Two of these, 20,000 a year, turn the level crank shaft of a trailer jack into the upright turn of its lifting screw, one to one, with up to 17 N m by hand. From the point where the axes cross, each has its back face at 22.5 mm and is driven by a 4 x 18 mm cross pin at 20 mm; the screw's 11.95 mm shaft ends 10 mm short of the crossing, while the crank's 11.9 mm shaft runs through it, and its pin is driven in from the side once the gear is in place. Both work in grease inside a tube of 51.6 mm bore round the screw's axis.

At a ratio of one, both gears can be the same piece, which suits pressing and sintering. The steel is hardened to 45 HRC and blackened.

The tube limits the size. With 11 teeth of module 3 the gear is 37 mm across, and the crank gear's hub corner clears the bore by 1 mm. On a 45° cone, 11 teeth act like 15.6. At a pressure angle of 20° they would be undercut, so I use 25°. The face is 8 mm, about a third of the cone's length, and the teeth carry 17 / 0.0137 = 1.24 kN at its middle.

The cross pin sits in a slot 5 mm wide and deep, open to the back so that the punch can form it. On one side the slot runs on into a tooth gap, and there the pin can be driven in. A small flat at the outer tooth edge spares the punch a feather edge.

The model, in FreeCAD:

```python
"""Mitre gear."""

from math import acos, cos, pi, radians, sin, sqrt, tan
import FreeCAD as App
import Part
from FreeCAD import Vector

MODULE, TEETH, PRESSURE_ANGLE, FACE, BACKLASH = 3, 11, 25, 8, 0.3
GEAR_BACK, HUB_D, GEAR_BORE = 22.5, 21, 12.1
PIN_SLOT = 5


def turned(*profile):
    """A solid about z from (radius, z) points."""
    points = [Vector(r, 0, z) for r, z in profile]
    face = Part.Face(Part.makePolygon(points + points[:1]))
    return face.revolve(Vector(0, 0, 0), Vector(0, 0, 1), 360)


def tooth_gap():
    """The room between two teeth: an involute on the back cone that tapers to the apex."""
    pitch_r = MODULE * TEETH / 2
    cone = pitch_r * sqrt(2)
    base, root = cone * cos(radians(PRESSURE_ANGLE)), cone - 1.25 * MODULE

    def involute(r):
        return tan(acos(base / r)) - acos(base / r)

    def flank(r):
        angle = (pi * MODULE / 2 + BACKLASH) / 2 / cone + involute(r) - involute(cone)
        return r * sin(angle), cone - r * cos(angle)

    def on_back_cone(x, y):
        return Vector(pitch_r - y / sqrt(2), x, pitch_r + y / sqrt(2))

    start, mid, end = [flank(r) for r in (base, cone + 0.3 * MODULE, cone + 1.3 * MODULE)]
    bottom = cone - root
    outline = [
        on_back_cone(x, y)
        for x, y in (
            (-0.8 * start[0], bottom),
            (0.8 * start[0], bottom),
            start,
            mid,
            end,
            (-end[0], end[1]),
            (-mid[0], mid[1]),
            (-start[0], start[1]),
        )
    ]

    sections = []
    for size in (0.5, 1.1):
        p = [point * size for point in outline]
        sections.append(Part.Wire([
            Part.LineSegment(p[0], p[1]).toShape(),
            Part.LineSegment(p[1], p[2]).toShape(),
            Part.Arc(p[2], p[3], p[4]).toShape(),
            Part.LineSegment(p[4], p[5]).toShape(),
            Part.Arc(p[5], p[6], p[7]).toShape(),
            Part.LineSegment(p[7], p[0]).toShape(),
        ]))
    return Part.makeLoft(sections, True, False)


def gear_blank():
    pitch_r, step = MODULE * TEETH / 2, MODULE / sqrt(2)
    toe = 1 - FACE / (pitch_r * sqrt(2))
    tip, root = Vector(pitch_r + step, pitch_r - step, 0), Vector(pitch_r - 1.25 * step, pitch_r + 1.25 * step, 0)
    land = tip * (1 - 0.4 / tip.y), tip + Vector(-0.2, -0.4, 0), tip + Vector(-0.2, 0.2, 0)  # a flat spares the punch a feather edge
    points = [root * toe, tip * toe, *land, root]
    return [
        (GEAR_BORE / 2, root.y * toe),
        *[(p.x, p.y) for p in points],
        (HUB_D / 2, root.y),
        (HUB_D / 2, GEAR_BACK),
        (GEAR_BORE / 2, GEAR_BACK),
    ]


gear = turned(*gear_blank())
gap = tooth_gap()
for i in range(TEETH):
    gear = gear.cut(gap.rotated(Vector(0, 0, 0), Vector(0, 0, 1), (90 + 360 * i) / TEETH))

# slot across the hub; the cross pin is driven in through a tooth gap
slot_end = sqrt((HUB_D / 2) ** 2 - (PIN_SLOT / 2) ** 2)
near_left = Vector(-PIN_SLOT / 2, -HUB_D, GEAR_BACK)
near_right = Vector(PIN_SLOT / 2, -HUB_D, GEAR_BACK)
far_right = Vector(PIN_SLOT / 2, slot_end, GEAR_BACK)
far_left = Vector(-PIN_SLOT / 2, slot_end, GEAR_BACK)
slot = Part.Face(Part.Wire([
    Part.LineSegment(near_left, near_right).toShape(),
    Part.LineSegment(near_right, far_right).toShape(),
    Part.Arc(far_right, Vector(0, HUB_D / 2, GEAR_BACK), far_left).toShape(),
    Part.LineSegment(far_left, near_left).toShape(),
])).extrude(Vector(0, 0, -PIN_SLOT))

result = gear.cut(slot).removeSplitter()
Part.show(result)
```
